- Last bone of a robot thumb: it carries the touch films and the rubber tip, and its back stays visible.
- Datum: the thumb's base pin; x to the pad side, z along the straight thumb.
- Joint: 3 mm pin in a sleeve, 4 mm outside and 15 long, at x 9.6, z 63.5.
- Two coupling links, 6.2 off the middle on each side, share a 2.5 mm pin at x 2.4, z 61.6. A return spring of 0.9 mm wire hooks on the middle of that pin and runs down the thumb to another at x 0, z 41.3.
- Films: 16 × 10 mm on the pad side, 4 × 4.4 mm on the end, both on flat ground. Their flat tail comes from the joint.
- The rubber tip is pulled over from the end and bonded; with it the thumb may reach z 110 and be 25 wide.
- Load at x 19, z 92: 30 N in use, 78 N in a rare overload.
- 1,000 a year.

Films need flat ground and rubber needs something to grip, so the segment ends in a plain core: 10 thick, 12 wide, 27.2 long, leaning 10° toward the pad. The large film lies on its face, the small one on its end.

The films' tail runs in a pocket 8 wide, which leaves two 2 mm walls at the core's root. Even without the back, 78 N gives 78 × 22 / (2 × 2 × 10² / 6) = 26 MPa. A356 has plenty in hand, and keeps the thumb's end light.

Toward the joint, a 12 mm wide tongue fits between the links. Its boss leaves 1.6 mm round the sleeve, and 1.5 mm where the films' pocket begins. Sleeve and link pin are bonded, because a press fit could split cast eyes. A 1.4 mm slot, open toward the thumb's base and the back, lets the spring's hook reach the pin.

The curved back, the core and the pocket come out of one investment casting. The two cross bores are reamed, and the back is painted.

The model, in build123d:

```python
"""Thumb end segment."""

import math
from bisect import bisect
from collections import namedtuple
from functools import cache
from itertools import accumulate
from build123d import *

Drilling = namedtuple("Drilling", "at along d depth kind sink", defaults=("drill", 0))  # kind: drill, ream or tap; sink: countersink
NY = (0, -1, 0)
PITCH = {1.6: 0.35, 2: 0.4, 2.5: 0.45, 3: 0.5}  # ISO coarse threads
LEAD_IN = 0.3  # at the mouths of bores
FAR = 60  # reach of cutting bodies
PIVOT = 3
DOWEL_SLIP = 2.52
SLEEVE_D = 4
BOSS_R = 3.6
THUMB_END = (9.6, 63.5)
THUMB_END_CRANK = (2.4, 61.6)
THUMB_CORE = 6
THUMB_TIP_ROWS = [(62, -5, 14.8, 11.2, 3, 3.6, 5), (70, -3.5, 15.6, 10.9, 3, 3.4, 6), (78, -1.8, 16.8, 10.2, 2.9, 3.2, 7.5), (83, -0.4, 17.7, 9.8, 2.8, 3.2, 8.6), (88, 1.9, 18.7, 9.4, 2.8, 3.2, 10.3), (94, 3.3, 19, 9, 2.8, 3.2, 11.2), (99.6, 4.1, 18.4, 8.5, 2.8, 3, 11.4)]
THUMB_TIP_DOME = 5
THUMB_TIP_BASE = [(-8, 63.7), (-0.8, 66.9, 8), (5.6, 68, 8), (11, 68.2)]
THUMB_TIP_SEAM = [(10.4, 68.2), (8.5, 70.2, 6), (3, 77.2, 15), (-0.4, 82.4), (-8, 86)]
THUMB_TONGUE, THUMB_TIP_POCKET = [(1.5, 70), (-0.3, 62), (3, 59.5), (9, 61), (12.8, 65), (11, 71)], (0.5, 4, 67, 78)
THUMB_TIP_LEAN, THUMB_TIP_ROOT, THUMB_TIP_CORE = 10, (6.6, 69), (10, 12, 27.2)
HOOK_SLOT = (5.6, 64.8, 0.7)  # in the end segment, for its spring: up to x, up to z, half width


def outline(corners):
    """A face through corners (u, v), or (u, v, radius) where they are rounded."""
    points = [Vector(c[0], c[1]) for c in corners]
    if sum(a.cross(b).Z for a, b in zip(points, points[1:] + points[:1])) < 0:
        return outline(corners[::-1])
    edges, ends = [], []
    for k, corner in enumerate(corners):
        p, before, after = points[k], points[k - 1], points[(k + 1) % len(points)]
        a, b = (before - p).normalized(), (after - p).normalized()
        half = math.acos(max(-1, min(1, a.dot(b)))) / 2
        if len(corner) < 3 or half > 1.56:
            ends.append((p, None, p))
            continue
        room = min((other - p).length * (0.5 if len(c) > 2 else 1) for other, c in ((before, corners[k - 1]), (after, corners[(k + 1) % len(points)])))
        leg = min(corner[2] / math.tan(half), room)
        radius = leg * math.tan(half)
        ends.append((p + a * leg, p + (a + b).normalized() * (radius / math.sin(half) - radius), p + b * leg))
    for (start, crown, end), following in zip(ends, ends[1:] + ends[:1]):
        if crown is not None:
            edges.append(Edge.make_three_point_arc(start, crown, end))
        if (following[0] - end).length > 1e-6:
            edges.append(Edge.make_line(end, following[0]))
    return Face(Wire(edges))


def box(u0, u1, v0, v1, radius=0):
    return [(u, v, radius) if radius else (u, v) for u, v in ((u0, v0), (u1, v0), (u1, v1), (u0, v1))]


def side(corners, y=0):
    """An outline in x and z; it extrudes toward -y."""
    return Plane.XZ.offset(-y) * outline(corners)


def front(corners, x=0):
    """An outline in y and z; it extrudes toward +x."""
    return Plane.YZ.offset(x) * outline(corners)


def on_pin(point, y=0):
    return (point[0], y, point[1])


def turned(point, angle):
    """A point in x and z, turned as a joint bends."""
    s, c = math.sin(math.radians(angle)), math.cos(math.radians(angle))
    return (point[0] * c + point[1] * s, point[1] * c - point[0] * s)


def drill(holes):
    """Cuts drilled, reamed and tapped holes, with the drill's point and the countersink."""
    cutters = []
    for h in holes:
        r, core = h.d / 2, (h.d - PITCH[h.d] if h.kind == "tap" else h.d - 0.2 * (h.kind == "ream")) / 2
        mouth = [(h.sink / 2, -1), (h.sink / 2, 0), (r, h.sink / 2 - r)] if h.sink else [(r, -1)]
        point = [(core, h.depth), (core, drilled_depth(h) - 0.6 * core)] if core < r else []
        cutters.append(Solid.revolve(Plane(h.at, z_dir=h.along) * side([(0, -1), *mouth, (r, h.depth), *point, (0, drilled_depth(h))]), 360, Axis(h.at, h.along)))
    add(cutters, mode=Mode.SUBTRACT)


def drilled_depth(h):
    """To the drill's tip."""
    if h.kind == "tap":
        return h.depth + 1.6 * PITCH[h.d] + 0.3 * (h.d - PITCH[h.d])
    return h.depth + 0.3 * h.d + 0.55 * (h.kind == "ream")


def reamed(at, along, d, depth):
    return Drilling(at, along, d, depth, "ream", round(d + 2 * LEAD_IN, 2))


def pivot_holes(points, half, d=PIVOT):
    return [reamed(on_pin(p, half), NY, d, 2 * half + 0.3) for p in points]


def section(z, back, face, half, n_back, n_face, mid, lean, only):
    """A full oval across z; both halves lean in from the widest line by the draft."""
    edges, spans = [], 16
    for high, power in ((face - mid, n_face), (back - mid, n_back)):
        slip = lean * abs(high)
        turns = [k * math.pi / 600 for k in range(601)]
        rise = [math.sin(t) ** (2 / power) if 0 < k < 600 else 0 for k, t in enumerate(turns)]
        fine = [Vector(mid + high * r, (half - slip * r) * math.copysign(abs(math.cos(t)) ** (2 / power), math.cos(t)) * (k != 300), z) for k, (t, r) in enumerate(zip(turns, rise))]
        run = [0, *accumulate(math.hypot((b.X - a.X) * math.sqrt(half / abs(high)), b.Y - a.Y) for a, b in zip(fine, fine[1:]))]
        spots = [(bisect(run, s := run[-1] * k / spans) - 1, s) for k in range(1, spans)]
        points = [fine[0], *(fine[i] + (fine[i + 1] - fine[i]) * ((s - run[i]) / (run[i + 1] - run[i])) for i, s in spots), fine[-1]]
        ways = [Vector(way * high, -slip, 0).normalized() * (points[1] - points[0]).length for way in (1, -1)]
        edges.append(Edge.make_spline(points, ways, parameters=list(range(spans + 1)), scale=False))
    return Wire([edges[only < 0], Edge.make_line((mid, -half, z), (mid, half, z))] if only else edges)


def even(rows, count):
    """Rows at even steps, on curves that pass through the given ones and never overshoot them."""
    steps = [math.hypot(b[0] - a[0], max(abs(v - u) for u, v in zip(a[1:4], b[1:4]))) for a, b in zip(rows, rows[1:])]
    rates = [[(v - u) / h for u, v in zip(a, b)] for a, b, h in zip(rows, rows[1:], steps)]
    slopes = [rates[0], *([2 * p * q / (p + q) if p * q > 0 else 0 for p, q in zip(a, b)] for a, b in zip(rates, rates[1:])), rates[-1]]
    out = []
    for i in range(count):
        s, k = i * sum(steps) / (count - 1), 0
        while k < len(steps) - 1 and s > steps[k]:
            s, k = s - steps[k], k + 1
        t, h = s / steps[k], steps[k]
        out.append([(1 + 2 * t) * (1 - t) ** 2 * a + t * (1 - t) ** 2 * h * p + t * t * (3 - 2 * t) * b + t * t * (t - 1) * h * q for a, b, p, q in zip(rows[k], rows[k + 1], slopes[k], slopes[k + 1])])
    return out


def sculpted(rows, dome=0, wall=0, only=0, draft=0, count=8):
    """A smooth solid through rows, closed by a dome. With wall: the room inside. only: 1 or -1 gives the front or the back half."""
    if dome:
        z, back, face, half, n_back, n_face, mid = rows[-1]
        rows = rows[:-1] + [(z - dome * (1 - math.sqrt(1 - f * f)), mid + (back - mid) * f, mid + (face - mid) * f, half * f, n_back, n_face, mid) for f in (1, 0.97, 0.9, 0.8, 0.65, 0.5, 0.3, 0.12)]
    rows = even(rows, count)
    if wall:
        near = [(rows[max(k - 1, 0)], rows[min(k + 1, count - 1)]) for k in range(count)]
        rows = [[r[0], *(r[i] + way * wall * math.hypot(1, (b[i] - a[i]) / (b[0] - a[0])) for i, way in ((1, 1), (2, -1), (3, -1))), *r[4:]] for r, (a, b) in zip(rows, near)]
    return Solid.make_loft([section(*r, math.tan(math.radians(draft)), only) for r in rows])


def core_plane(root, lean):
    return Plane(on_pin(root), x_dir=on_pin(turned((1, 0), lean)), z_dir=on_pin(turned((0, 1), lean)))


def core_outline(size, film=0):
    thick, wide, _ = size
    return [(-thick / 2, -wide / 2, thick / 2.4), (thick / 2 + film, -wide / 2, 0.8), (thick / 2 + film, wide / 2, 0.8), (-thick / 2, wide / 2, thick / 2.4)]


THUMB_TIP_HOLES = [*pivot_holes([THUMB_END], THUMB_CORE, SLEEVE_D), *pivot_holes([THUMB_END_CRANK], THUMB_CORE, DOWEL_SLIP)]


@cache
def thumb_tip_body():
    return sculpted(THUMB_TIP_ROWS, THUMB_TIP_DOME, count=24)


def thumb_tip_plane():
    return core_plane(THUMB_TIP_ROOT, THUMB_TIP_LEAN)


def thumb_tip_hollows():
    floor, half, start, end = THUMB_TIP_POCKET
    return [extrude(front(box(-half, half, start, end, 2), floor), FAR)]


def hook_slot():
    x, z, half = HOOK_SLOT
    return extrude(side([(-FAR, 0), (x, 0), (x, z, 2), (-FAR, z)]), half, both=True)


@cache
def make_thumb_end_segment(bare=False):
    hollows = [*thumb_tip_hollows(), hook_slot()]
    with BuildPart() as segment:
        add(thumb_tip_body())
        extrude(side([*THUMB_TIP_BASE[:-1], *THUMB_TIP_SEAM]), FAR, both=True, mode=Mode.INTERSECT)
        with BuildSketch(Plane.XZ):
            add(outline(THUMB_TONGUE))
            for point, radius in ((THUMB_END, BOSS_R), (THUMB_END_CRANK, 2.8)):
                with Locations(point):
                    Circle(radius)
        extrude(amount=THUMB_CORE, both=True)
        extrude(thumb_tip_plane() * outline(core_outline(THUMB_TIP_CORE)), THUMB_TIP_CORE[2])
        add(hollows, mode=Mode.SUBTRACT)
        if not bare:
            drill(THUMB_TIP_HOLES)
    return segment.part


result = make_thumb_end_segment()
```
